- Spaces the upper deck of a small quadcopter from its base plate; eight do so together.
- The plates' facing surfaces are 32 mm apart, set with camera side plates 32.05 mm tall that the deck must clamp.
- Both plates have 3.1 mm holes, and an M3 screw enters 6 mm from each end.
- The deck carries a battery and a camera, which press with 31 N together in the hardest pull-up. Crashes add side blows.
- Fingers hold it while the screws are tightened.
- Mass counts, and it gets wet.
- 8,000 a year.

With 31 N shared by eight, strength in flight isn't the question; length, grip and mass are. I turn the post from 6061 bar to 32 mm, and anodise it against damp and scratches.

Each end is tapped M3 for 7 mm, which leaves 1 mm beyond the 6 mm screw. A 2.5 mm bore runs right through, so it takes out weight and is the tapping hole for both ends.

The ends are 5.2 mm across for 5.5 mm, to seat on the plates and give the fingers a knurl, which turned rings part into five rows. Between them the post narrows to 4.4 mm. The thread runs 0.8 mm into that waist, where the wall is 0.7 mm. This is the weakest section, and a hard side blow will bend the post there.

The model, in FreeCAD:

```python
"""Standoff."""

import FreeCAD as App
import Part
from FreeCAD import Vector

POST_LENGTH = 32
POST_END_D, POST_END, POST_WAIST_D, POST_TAPER = 5.2, 5.5, 4.4, 0.7
KNURL_ROWS, KNURL_GROOVE = 5, (0.7, 0.2)   # turned rings part the knurl into rows; its rolled teeth are drawn plain
POST_BORE, POST_THREAD = 2.5, 7
BREAK = 0.3                               # lead-in on turned ends


def section(points):
    """Half the section (radius, z) of a round piece."""
    corners = [Vector(r, 0, z) for r, z in points]
    return Part.Face(Part.makePolygon(corners + corners[:1]))


def post_end():
    """Outside (radius, z) of a standoff's knurled end, from its chamfer to the waist."""
    end, (width, depth), pitch = POST_END_D / 2, KNURL_GROOVE, POST_END / KNURL_ROWS
    rings = [(end - depth * (side == 0), row * pitch + side * width / 2) for row in range(1, KNURL_ROWS) for side in (-1, 0, 1)]
    return [(end, BREAK), *rings, (end, POST_END), (POST_WAIST_D / 2, POST_END + POST_TAPER)]


lower = [(POST_BORE / 2, POST_THREAD), (1.5, POST_THREAD), (1.5, 0), (POST_END_D / 2 - BREAK, 0), *post_end()]
profile = section(lower + [(r, POST_LENGTH - z) for r, z in reversed(lower)])
post = profile.revolve(Vector(0, 0, 0), Vector(0, 0, 1), 360)

result = post
Part.show(result)
```
